- Dresses the outside of a camera gimbal's tilt joint, where a bare plate would look unfinished on a premium product and catch straps.
- Datum: the tilt axis on the plate's outer face; x backward, y across.
- The plate is flat, 42 mm wide, and starts at x = -18. A window in its middle, 20 mm wide, runs from x = 43 to 69.
- Two tapping screws of 2.9 mm at x = 16, y = ±16 go through the lid and plate into a housing behind. They hold all three together.
- Two bolt heads, 5.5 mm in diameter, stand on the plate at x = 36, y = ±16 and must stay accessible.
- It rides about 170 mm out from the roll axis, so it should weigh next to nothing.
- Handling loads only. 200 a year.

Looks and a smooth surface are the whole job, so I make a thin shell: sintered PA12, which needs no tool at this volume. The roof is 1.5 mm thick, the leaning sides about 1.4 mm. Sintering leaves the surface grainy, so the lid is then vapour-smoothed and dyed black.

The bolt heads set the width. They begin 13.25 mm from the middle, so the body stops at 12.5 and passes between them, and a key still reaches both. It runs from x = -16 to 72 and narrows toward the front, inside the plate's end.

The plate's window sets the length. A body that ends at x = 48 reaches 5 mm over the window, so its end wall hangs free for 20 mm: a strap can hook under it, and the hollow inside shows. At x = 72 the body covers the whole window, and its end wall stands on the plate behind it. That costs about 1 g more.

It stands 6 mm high. All sides lean in by 25°, so a strap or a sleeve slides over it, and the facets suit the shape. The inside is hollow, which keeps the mass down.

At x = 16 a flat strip, 7 mm wide and as thick as the roof, sticks out on both sides as two ears. The screws clamp these straight onto the plate, so tightening them never bends the hollow body.

CAD program (FreeCAD, mm):

```python
"""Tilt lid. The faceted cover on the outer tilt plate."""

import math

import FreeCAD as App
import Part
from FreeCAD import Vector

TUBE_BOLT = 16
LID_WALL = 1.5
LID_TAPER = 25
TILT_LID_H = 6
CLEAR = {2: 2.4, 2.5: 2.9, 3: 3.4, 4: 4.5}
Z = Vector(0, 0, 1)


def both_sides(points):
    """A half outline and its mirror image across the first axis."""
    return [*points, *[(u, -v) for u, v in points[::-1] if v]]


def tapered(points, height, taper):
    """A counterclockwise polygon raised from z = 0, its sides leaning inwards."""
    base = [Vector(x, y, 0) for x, y in points]
    inset = height * math.tan(math.radians(taper))
    top = []
    for before, p, after in zip([base[-1], *base[:-1]], base, [*base[1:], base[0]]):
        n1 = Z.cross(p - before).normalize()
        n2 = Z.cross(after - p).normalize()
        top.append(p + (n1 + n2) * (inset / (1 + n1.dot(n2))) + Z * height)
    wires = [Part.makePolygon([*level, level[0]]) for level in (base, top)]
    return Part.makeLoft(wires, True, True)


def slot(x, half_length, r, height):
    """An upright slot along y, centred on (x, 0)."""
    a, b = Vector(x + r, -half_length, 0), Vector(x + r, half_length, 0)
    c, d = Vector(x - r, half_length, 0), Vector(x - r, -half_length, 0)
    wire = Part.Wire([
        Part.LineSegment(a, b).toShape(),
        Part.Arc(b, Vector(x, half_length + r, 0), c).toShape(),
        Part.LineSegment(c, d).toShape(),
        Part.Arc(d, Vector(x, -half_length - r, 0), a).toShape(),
    ])
    return Part.Face(wire).extrude(Z * height)


ENCODER_SCREWS = [(16, -TUBE_BOLT), (16, TUBE_BOLT)]

half, front, rear = TUBE_BOLT - 3.5, -16, 72  # the end wall stands on the plate, behind its window
lid = slot(ENCODER_SCREWS[0][0], TUBE_BOLT, 7 / 2, LID_WALL)
shells = []
for inset in (0, LID_WALL):
    plan = both_sides([(rear - inset, half - inset), (front + 8 + inset / 2, half - inset), (front + inset, half - 7 - inset / 2)])
    shells.append(tapered(plan, TILT_LID_H - inset, LID_TAPER))
outer, inner = shells
lid = lid.fuse(outer).removeSplitter().cut(inner)
for x, y in ENCODER_SCREWS:
    lid = lid.cut(Part.makeCylinder(CLEAR[3] / 2, LID_WALL, Vector(x, y, 0)))

result = lid.removeSplitter()
Part.show(result)
```
